- Closes the back of a small hollow robot joint over its live electronics (48 V), and leaves the connectors and the cable bore open.
- Datum: the housing's rear seat, 52 across; rearward positive, mm.
- Housing: spigot 42.32 x 1.5, then a thin wall 42 across up to 8.7; four M1.6 threads on a 47.2 circle at 45 degrees, 3.9 deep.
- Drive board: 42 across, rear face at 11.3, with parts up to 2.75 high.
- Two sockets, 8 x 4.4, ending at 15.5; centres 16 off the axis at 55 and 125 degrees, long sides tangential.
- Output hub: 15.2 across, turns in the middle, ends at 15.2.
- The back may reach 17. A dealer opens it for repairs.
- 3000 a year, indoor use.

A round cap with a centred seat is quick to turn, so at 3000 a year it needs no casting tool. In 6061-T6 it matches the housing; the two windows are milled.

It ends at 15.5, level with the sockets, which then plug without reaching in. The floor is 0.9 thick with its inside at 14.6, so the tallest part on the board has 0.55 of air. That is little, and a thicker floor would use it up.

The bore, 42.4, fits the spigot with 0.08 play. The wall is 4.8 thick, which leaves 0.75 on each side of the 3.3 counterbores. M1.6 x 16 screws, with sunk heads, run down inside the wall and enter the housing by 3.2, twice their diameter.

The windows leave 0.4 round each socket. The middle hole, 15.7, leaves 0.25 round the turning hub, whose end lies 0.3 below the face.

CAD program (build123d, mm):

```python
"""Rear cover 52. z runs rearward along the bore; the housing's rear seat, the brief's datum, lies at z = 38.5."""

import math
from functools import cache
from types import SimpleNamespace as Sizes
from build123d import *

THREAD = {1.6: Sizes(pitch=0.35, clear=1.8, sink=3.3, head=3, key=1.5, pan=(3.2, 1.3)),  # ISO metric, socket and pan heads
          2: Sizes(pitch=0.4, clear=2.2, sink=4.2, head=3.8, key=1.5, pan=(4, 1.6)),
          2.5: Sizes(pitch=0.45, clear=2.7, sink=4.9, head=4.5, key=2, pan=(5, 2.1)),
          3: Sizes(pitch=0.5, clear=3.4, sink=6, head=5.5, key=2.5, pan=(5.6, 2.4))}
EDGE = 0.3
BEARING = {"6703": Sizes(bore=17, od=23, width=4, ring=2.2, flange=(24.5, 0.8)), "6705": Sizes(bore=25, od=32, width=4, ring=2.2, flange=(34, 1)),
           "6707": Sizes(bore=35, od=44, width=5, ring=2.2), "6805": Sizes(bore=25, od=37, width=7, ring=3.2, flange=(40, 1.5)),
           "6807": Sizes(bore=35, od=47, width=7, ring=3.2, flange=(50, 1.5))}
CLASS = {
    "S": Sizes(bore=12, tube=14, nose=16.5, flats=15.9, bearing="6703", washer=(0.2, 1.6, 2.4, 11), seal=3, seal_od=23, od=40, pcd=36, screw=1.6, stack_screw=14,
               brake=7, disc=30.5, coil=(23.4, 29), spring=(2.6, 0.3), rim=32, hub=15.2, magnets=(24.4, 26.2, 30.2), tracks=(9.4, 11.5, 14), pairs=15, spanner=1.5, board=42,
               plug=(14, 2.6), pad_y=17, pad_x=(2.4, 4.4, 5.9), wire=(1, 0.6), socket=(8, 4.4), socket_r=16, amps=5, peak=2.5),
    "M": Sizes(bore=19, tube=21, nose=24, flats=23.3, bearing="6705", washer=(0.3, 2, 2.6, 20), seal=4, seal_od=32, od=56, pcd=51, screw=2, stack_screw=16,
               brake=8.5, disc=43, coil=(33, 41.5), spring=(2.6, 0.45), rim=46, hub=22.5, magnets=(34.5, 39, 43), tracks=(13.3, 16.2, 20.5), pairs=21, spanner=2, board=57,
               plug=(19.6, 3.6), pad_y=23.8, pad_x=(3.6, 6.4, 8.2), wire=(1.8, 0.8), socket=(13, 5.5), socket_r=22.5, amps=20, peak=18.5),
    "L": Sizes(bore=28, tube=30, nose=34, flats=33, bearing="6707", washer=(0.4, 2.8, 2.7, 27), seal=4, seal_od=45, od=77, pcd=70, screw=2.5, stack_screw=16,
               brake=9.5, disc=62, coil=(45, 57), spring=(3.2, 0.55), rim=64, hub=32, magnets=(47, 55, 61), tracks=(18.5, 22.2, 29), pairs=29, spanner=3, board=77,
               plug=(24.4, 4.2), pad_y=34, pad_x=(5, 8.6, 10.6), wire=(2.2, 0.8), socket=(15, 6), socket_r=31, amps=30, peak=27)}
GEAR = {
    11: Sizes(cls="S", ratio=51, rated=3.5, peak=8.3, spline=41, band=1.5, ring_end=12, brim_end=17, plate_end=18.5, end=54, pcd=36, screw=2,
              holes=[30 * k for k in range(12)], flex=28, cam=(2.6, 6.8), neck=5.5, roller=2.2,
              stator=42, stack=9, turns=2, gap=29, rotor=20, torque=0.15, holds=0.16, bearing="6703"),
    14: Sizes(cls="M", ratio=101, rated=10, peak=45, spline=50, band=3, ring_end=17, brim_end=21, plate_end=24, end=67, pcd=44, screw=3,
              holes=[30 * k for k in range(12)], flex=37, cam=(3, 8.5), neck=10, roller=2.5,
              stator=50, stack=13, turns=3, gap=35, rotor=28, torque=0.39, holds=0.4, bearing="6705"),
    17: Sizes(cls="M", ratio=121, rated=31, peak=66, spline=60, band=4, ring_end=19.5, brim_end=24, plate_end=27.5, end=68, pcd=54, screw=3,
              holes=[18 * k for k in range(20)], flex=43, cam=(3, 9.5), neck=11, roller=3.5,
              stator=60, stack=13, turns=3, gap=43, rotor=33, torque=0.65, holds=0.55, bearing="6705"),
    20: Sizes(cls="M", ratio=121, rated=52, peak=108, spline=70, band=4, ring_end=22.5, brim_end=26.5, plate_end=30, end=69.5, pcd=62, screw=3,
              holes=[90 * k for k in range(4)] + [22.5 * (k + 0.5) for k in range(16)], flex=51, cam=(3, 10.5), neck=11, roller=4.5,
              stator=71, stack=12, turns=3, gap=52, rotor=42, torque=0.92, holds=0.9, bearing="6805"),
    25: Sizes(cls="L", ratio=121, rated=87, peak=214, spline=84, band=3, ring_end=25, brim_end=32.5, plate_end=36, end=81.5, pcd=77, screw=3,
              holes=[15 * k for k in range(24)], flex=63.5, cam=(3, 12), neck=13, roller=5.5,
              stator=85, stack=17, turns=4, gap=63, rotor=51, torque=1.83, holds=1.7, bearing="6807")}
QUARTERS, CORNERS = [0, 90, 180, 270], [45, 135, 225, 315]
MODULE = {
    "52": Sizes(gear=11, at=(-7, -74), heading=-26, roll=33, turn=86, od=52, front=3.5, ring=(8, 2, 16, 47, 7), flange=(41, 4), fixing=(6, 2.2),
                screws=QUARTERS, boss=0, radial=(8, 2.5, 25, 10), groove=None, step=None, seam=38.5, cover=(52, 42.4)),
    "72": Sizes(gear=17, at=(-180, -46), heading=-22.5, roll=1.5, turn=34.5, od=72, front=10.5, ring=(16, 2.5, 20, 67, 13.2), flange=(60, 4.5), fixing=(10, 3.1),
                screws=QUARTERS, boss=43, radial=(16, 3, 33.5, 7), groove=(45.2, 48.7), step=None, seam=52.5, cover=(72, 60)),
    "82": Sizes(gear=20, at=(-122.5, 73.5), heading=-28.5, roll=1, turn=87, od=82, front=10.5, ring=(16, 2.5, 20, 77, 14.5), flange=(70, 4.5), fixing=(10, 3.1),
                screws=QUARTERS, boss=53, radial=None, groove=(44.5, 49), step=None, seam=54, cover=(82, 70)),
    "98": Sizes(gear=25, at=(-60.5, 191), heading=-43, roll=13, turn=79, od=98, front=12, ring=(20, 3, 25, 92, 16.5), flange=(84, 4.5), fixing=(10, 3.1),
                screws=QUARTERS, boss=68, radial=(20, 3, 42.5, 11.5), groove=None, step=51, seam=64.5, cover=(93, 80)),
    "T74": Sizes(gear=14, at=(-23, -1), heading=-145, roll=0, turn=66, od=70, front=4.5, ring=(8, 3, 30, 64, 8.5), flange=(58, 11), fixing=(12, 7),
                 screws=GEAR[14].holes, rim=[a + k for a in QUARTERS for k in (15, 75)], dowel=None, body=58),
    "T84": Sizes(gear=17, at=(64, 153.5), heading=-145.5, roll=0, turn=96.5, od=80, front=3.5, ring=(12, 3, 35, 74, 7), flange=(71, 8.5), fixing=(14, 3.6),
                 screws=[a for a in GEAR[17].holes if a % 90], blank=QUARTERS, rim=[9 + 36 * k for k in range(10)], dowel=-9, body=66),
    "T95": Sizes(gear=20, at=(122.5, -26), heading=-144, roll=0, turn=124, od=90, front=3.5, ring=(12, 3, 35, 84, 7), flange=(81, 9), fixing=(14, 3.6),
                 screws=QUARTERS, rim=[15 + 30 * k for k in range(12)], dowel=0, body=77, pins=[22.5, 202.5])}
TEE = {
    "T74": Sizes(od=74, mouth=10.5, end=95, cap=98.5, branch=(72, 74), centre=58.5, drop=48, collar=69, blend=5, slant=0, shoulder=18, chamber=66, opening=58.5,
                 sunk=[a + k for a in QUARTERS for k in (30, 60)], tapped=QUARTERS),
    "T84": Sizes(od=84, mouth=10.5, end=108, cap=111.5, branch=(83.4, 83.4), centre=52.5, drop=54, collar=83, blend=3, slant=0, shoulder=0, chamber=76, opening=68,
                 sunk=[36 * k for k in range(10)], tapped=[90, 270]),
    "T95": Sizes(od=95, mouth=11, end=117, cap=131.5, branch=(94, 94), centre=58.5, drop=60, collar=94, blend=4.8, slant=6, shoulder=0, chamber=87, opening=75,
                 sunk=[15 + 30 * k for k in range(12)], tapped=QUARTERS)}
COLLAR_HOLE = 6
RIM_HOLE = 4
SOCKET_DEPTH = COLLAR_HOLE + RIM_HOLE  # takes the flange of the joint below
WINDOW = 20
WINDOW_STEP = 5
LEDGE = 13
FOOT = 4
PLATE_SPIGOT = (0.9, 2)
LIP = 0.6
WASHER = 1.2
WEB = 3.2
REAR_HUB = 6.2
TURN_GAP = 0.5
COVER_FLOOR = 12.6
REAR = 13.5
SOCKETS = [55, 125]
COVER_SCREW = 16
BUSH_WALL = 1
SOCKET_PLAY = 0.8
PLUG_PLAY = 0.4
for c in CLASS.values():
    front = BEARING[c.bearing]
    c.journal, c.seat, c.width = front.bore, front.od, front.width
    c.shaft_bore, c.hole, c.bush = c.tube + 0.5, c.hub + 0.5, c.hub + 2 * BUSH_WALL
    c.notch = (c.plug[0] + PLUG_PLAY, c.pad_y - (c.plug[1] + PLUG_PLAY) / 2)  # width and floor
    c.middle = round((c.hole + c.rim) / 4, 1)  # radius of the header and of the encoder board's screws
    c.stack_seat = c.stack_screw - c.brake - (WEB - 0.1)
for g in GEAR.values():  # places along the bore that follow from the sizes above
    g.c, g.rear = CLASS[g.cls], BEARING[g.bearing]
    g.back = g.end - REAR  # the brake's back
    g.deck = g.back - g.c.brake  # rear face of the housing's web
    g.rear_bearing, g.hub_at = g.deck - g.rear.width, g.deck - min(g.rear.width, REAR_HUB)
    g.stack_end = g.deck - WEB - TURN_GAP - g.turns
    g.stack_at = g.stack_end - g.stack
    g.plate_back = g.stack_at - g.turns - TURN_GAP
    g.seal_at = min(g.cam[1] + 1, g.plate_back - g.c.width - WASHER - LIP - g.c.seal)
    g.front_bearing = g.seal_at + g.c.seal + LIP + WASHER
    g.pilot, g.spigot = g.flex + 0.8, g.stator + 2 * PLATE_SPIGOT[0]
    g.lead_y = min(max(g.c.pad_y, g.gap / 2 + 2.3), g.stator / 2 - 3.4)  # where the leads leave the winding
for name, m in MODULE.items():
    m.g, m.tee = GEAR[m.gear], TEE.get(name)
    m.c = m.g.c
    m.ring_angles = [360 / m.ring[0] * (k + 0.5 * bool(m.tee)) for k in range(m.ring[0])]
    m.free = [a for a in m.g.holes if a not in m.screws + getattr(m, "blank", [])]  # holes for the screws of the next link
    m.pins, sink = getattr(m, "pins", []), THREAD[m.g.screw].sink
    m.sink_mouth = round(sink * 2 / 3, 1) * (m.flange[0] - m.g.pcd < sink + 1)  # where the counterbores break into the rim
    m.ring_thread = m.ring[4] + m.ring[2] - m.g.plate_end - FOOT * bool(m.tee) + 1
for name, t in TEE.items():
    t.seat = MODULE[name].flange[1] + MODULE[name].g.plate_end + FOOT
    t.cap_pcd = t.od - (12 if t.slant else 8.5)
    t.window = (t.seat + LEDGE + 2, t.centre + MODULE[name].flange[0] / 2 - 4)
    t.ways = [(t.centre - WINDOW / 2, SOCKET_DEPTH + WINDOW_STEP), (t.window[0], t.drop - t.chamber / 2 + 4)]  # front end and depth of the harness's way, in two steps


def polar(radius, angle):
    return radius * math.cos(math.radians(angle)), radius * math.sin(math.radians(angle))


def rearward(pcd, angles, z):
    """Places on a bolt circle of a face that looks to the rear."""
    return [Pos(*polar(pcd / 2, a), z) for a in angles]


def contour(corners):
    """(radius, z) of a turned outline from its corners (diameter, z) or (diameter, z, chamfer)."""
    plain, points = [Vector(p[0] / 2, p[1]) for p in corners], []
    for k, corner in enumerate(corners):
        beside = (plain[k - 1], plain[(k + 1) % len(plain)])
        points += [plain[k] + (p - plain[k]).normalized() * corner[2] for p in beside] if len(corner) > 2 else [plain[k]]
    return [(p.X, p.Y) for p in points]


def section(corners):
    with BuildSketch(Plane.XZ) as sketch:
        with BuildLine():
            Polyline(contour(corners), close=True)
        make_face()
    return sketch.sketch


def socket_places(c):
    return [Pos(*polar(c.socket_r, a)) * Rot(0, 0, a - 90) for a in SOCKETS]


def cover_pcd(m):
    return sum(m.cover) / 2


def cover_corners(name):
    m = MODULE[name]
    (od, bore), floor, end, hole = m.cover, m.g.back + COVER_FLOOR, m.g.end, m.c.hole
    return [(bore, m.seam, EDGE), (od, m.seam, EDGE), (od, end, 0.6), (hole, end, EDGE), (hole, floor, EDGE), (bore, floor)]


def cover_seat(m):
    return m.seam + COVER_SCREW - 2 * m.c.screw


@cache
def make_rear_cover(name):
    m = MODULE[name]
    c, screw, end = m.c, THREAD[m.c.screw], m.g.end
    with BuildPart() as cover:
        revolve(section(cover_corners(name)), Axis.Z)
        with Locations(rearward(cover_pcd(m), CORNERS, end)):
            CounterBoreHole(screw.clear / 2, screw.sink / 2, end - cover_seat(m))
        with BuildSketch(Plane.XY.offset(end)):  # windows of the sockets
            with Locations(socket_places(c)):
                RectangleRounded(c.socket[0] + SOCKET_PLAY, c.socket[1] + SOCKET_PLAY, 1.5)
        extrude(amount=COVER_FLOOR - REAR, mode=Mode.SUBTRACT)
    return cover.part


result = make_rear_cover('52')
```
